Above the upper door of a delivery robot, a forward-looking depth camera hides in a shallow recess. Design the dark pane in front of it.

Datum: the camera's middle, x across, z up. The recess has a flat floor. Its lower edge is level at z −5.5 out to x ±9, falls to (±57, −16), and its sides then rise to (±69, 5.5), where another cover closes it. The corners at ±9 have a 30 mm radius, those at ±57 one of 5 mm.

The floor has a slot of 56 x 8 mm for three 6 mm lenses at x −20, 0 and 20. They end 1.3 mm behind the floor and see 45 degrees in height, in infrared. Nothing of camera or slot may be visible. Indoor air, wiped daily, no load. 600 a year.

Only the slot needs covering, but a small pane would leave its own outline and part of the recess in view. So the visor fills the recess, 0.2 mm inside its edge all round: about 137 mm wide and 20 mm high, with the same falling lower edge.

It is cut by laser from flat 2 mm acrylic, black to the eye but clear to infrared. A flat pane of even thickness does not distort the depth image.

The pane is narrowest in the middle, where it is 10.6 mm high. A 6 mm lens whose view opens by 22.5 degrees up and down, about 3.4 mm behind the front face, needs 6 + 2 × 3.4 × tan 22.5° = 8.8 mm there. So the edge stays out of the picture. Beyond the slot the pane has broad flat areas for tape and needs no holes.

The model, in build123d:

```python
"""Visor. It is drawn lying flat: the origin is the camera's middle, y is the brief's z, and z points forward from the pane's back.

VISOR and CAMERA_ZS give heights above the ground; this camera's is the second, 899.
"""

from build123d import *

VISOR = [(9, 893.5, 30), (57, 883, 5), (69, 904.5, 0)]
WINDOW_T = 2
CAMERA_ZS = (650, 899)
UP = (0, 0, 1)


def both_sides(half):
    return [*half, *[(-p[0], *p[1:]) for p in half[::-1]]]


def outline(points, grow=0):
    """A face with the corners (u, v, radius), grown all round if asked."""
    corners = [Vector(p[0], p[1]) for p in points]
    with BuildSketch() as sketch:
        Polygon(*corners, align=None)
        for corner, p in zip(corners, points):
            if len(p) > 2 and p[2]:
                fillet(sketch.vertices().sort_by_distance(corner)[0], p[2])
        if grow:
            offset(amount=grow, kind=Kind.INTERSECTION)
    return sketch.face()


with BuildPart() as visor:
    extrude(Pos(0, -CAMERA_ZS[1]) * outline(both_sides(VISOR), -0.2), WINDOW_T, UP)

result = visor.part
```
